This flange joins the shaft of a 30 m floodlight mast to its foundation. The datum is the shaft's axis, with 0° at the middle of a flat.

- On its upper face stands a 20-sided steel shell, 700 mm across flats, with an 8 mm wall.
- Twenty gussets, 12 mm thick, stand on the same face, one every 18° from 0°. They reach 450 mm from the axis.
- Twenty M36 anchor rods on an 820 mm circle come up midway between the gussets. The flange is levelled and clamped on them.
- An 18 mm feed cable rises inside the shell, 65 mm from the axis.

A gust puts 517 kN m into the foot, so the worst rod pulls with 4 × 517,000 / (20 × 0.82) = 126 kN. It lies outdoors all year, close to the ground. We build 60 masts a year, with one flange each.

The rod's pull sets the thickness. Each rod stands 57 mm outside the shell and has a strip of plate about 111 mm wide. If the gussets carried nothing, 40 mm of plate would see 126,000 × 57 / (111 × 40² / 6) = 243 MPa. With 30 mm it would be 431 MPa, above the yield of S355.

The outside is 920 mm. That leaves 10 mm beyond the gussets and 30 mm of plate outside the anchor holes. The bore of 620 mm keeps a ledge of 32 mm inside the shell's wall, lets the feed and the molten zinc through, and saves about 95 kg.

The ring is flame-cut from plate. Its twenty holes are then drilled 39 mm, which gives each cast-in rod 1.5 mm all round. They start at 9°, so every nut sits between two gussets. The rims of outside and bore are broken by 0.5 mm for the hands that guide it. It is galvanised with the shaft section.

CAD program (OpenSCAD, mm):

```openscad
// Base flange.

$fn = 360;

FACETS = 20;
FACET = 360 / FACETS;
BASE_D = 920;
BASE_T = 40;
BASE_BORE = 620;
ANCHOR_CIRCLE = 820;
ANCHOR_HOLE = 39;  // for twenty M36 anchor rods
EDGE_BREAK = 0.5;  // ground at 45 degrees on the cut edges that hands meet, where a piece is too large to tumble
eps = 0.1;

module ring() {
    ri = BASE_BORE / 2;
    ro = BASE_D / 2;
    rotate_extrude()
        polygon([
            [ri + EDGE_BREAK, 0],
            [ro - EDGE_BREAK, 0],
            [ro, EDGE_BREAK],
            [ro, BASE_T - EDGE_BREAK],
            [ro - EDGE_BREAK, BASE_T],
            [ri + EDGE_BREAK, BASE_T],
            [ri, BASE_T - EDGE_BREAK],
            [ri, EDGE_BREAK]
        ]);
}

module flange() {
    difference() {
        ring();
        for (i = [0 : FACETS - 1])
            rotate([0, 0, (i + 0.5) * FACET])
                translate([ANCHOR_CIRCLE / 2, 0, -eps])
                    cylinder(d = ANCHOR_HOLE, h = BASE_T + 2 * eps);
    }
}

flange();
```
